A push-button that holds a water tank under a floor robot, one on each side. Datum: the button's axis, at the tank's side face; out and up are positive, mm.
- Tank: ABS opening 24.4 × 12. Behind it a guide room 24.5 wide, from −24 to 0, between +6.2 and −6.1 in height.
- Slot in the tank's roof: 10.4 wide, from −13.8 to −9.8. It limits the travel, which should be 1.8.
- Robot's plate: underside at +9, top at +11.4. Its slot is 10.8 wide, from −14.4 to −9.6; the latch holds on the outer edge.
- Return spring: 6 across, seated at −24 between rails 9.4 wide that reach to −16; about 4 N.
- Pushing the tank on must work the latch by itself.
- Load when the robot is lifted: 7 N.
- Splashes. 100,000 a year.

Button and hook are one piece, so a push on the button draws the hook straight out of engagement. Acetal slides on ABS without grease and doesn't mind water.

The hook's upright is 2.2 thick. In the 4 mm slot of the roof that leaves exactly the 1.8 of travel. Its lip overlaps the plate's edge by 1.2, so a full push clears it by 0.6. The lip's top is bevelled, and the plate pushes the latch back as the tank goes on. At 7 N the upright, 10 wide, bends with under 3 MPa.

That push comes high above the axis and would tilt a short button until it jams. Two runners, 8 long, reach back from the body and make the guide 20 long. The 11 mm between them clears the spring's rails.

The body is a hollow cup with 1.8 walls, which takes the spring. Its face stands 2.2 out, to be found by touch.

CAD program (CadQuery, mm):

```python
"""Mop latch. Z runs outward from the back of its hook."""

from math import radians, tan
import cadquery as cq

THIN = 2
FINE = 0.6
TANK_Y = 151
LATCH_Z = 9.6
LATCH_L = 24
LATCH_H = 11.6
LATCH_OUT = 2.2
PLATE = 21
LATCH_HOOK_Y = 139
RUNNER_L, RUNNER_GAP = 8, 11  # the two runners of a latch, and the room between them for the rails of its spring


def lean(height, draft=FINE):
    return height * tan(radians(draft))


def latch_outline(grow=0):
    return (
        cq.Sketch()
        .rect(LATCH_L + 2 * grow, LATCH_H + 2 * grow)
        .vertices()
        .fillet(LATCH_H / 2 - 0.3 + grow)
        .reset()
    )


length, catch = TANK_Y + LATCH_OUT - LATCH_HOOK_Y, PLATE + 0.3 - LATCH_Z

body = (
    cq.Workplane("XY")
    .placeSketch(latch_outline())
    .extrude(length, taper=FINE)
    .faces(">Z")
    .edges()
    .fillet(0.6)
)
cavity = cq.Workplane("XY").placeSketch(latch_outline(-1.8)).extrude(length - THIN, taper=FINE)
body = body.cut(cavity)

# Runners, which keep it from tilting and jamming when the chassis meets its hook
runners = (
    cq.Workplane("XY")
    .workplane(invert=True)
    .placeSketch(latch_outline())
    .extrude(RUNNER_L, taper=FINE)
)
runner_end = cq.Workplane("XY", origin=(0, 0, -RUNNER_L))
runners = runners.cut(
    runner_end.placeSketch(latch_outline(lean(RUNNER_L) - 1.8)).extrude(RUNNER_L, taper=FINE)
).cut(
    runner_end.rect(RUNNER_GAP, 2 * LATCH_H).extrude(RUNNER_L, taper=FINE)
)

# Hook
hook = (
    cq.Workplane("YZ")
    .polyline([
        (LATCH_H / 2 - 1, 0),
        (catch + 3, 0),
        (catch + 3, 1.4),
        (catch + 0.6, 3.6),
        (catch, 3.6),
        (catch, 2.2),
        (LATCH_H / 2 - 1, 2.2),
    ])
    .close()
    .extrude(5, both=True)
)

result = body.union(runners).union(hook)
```
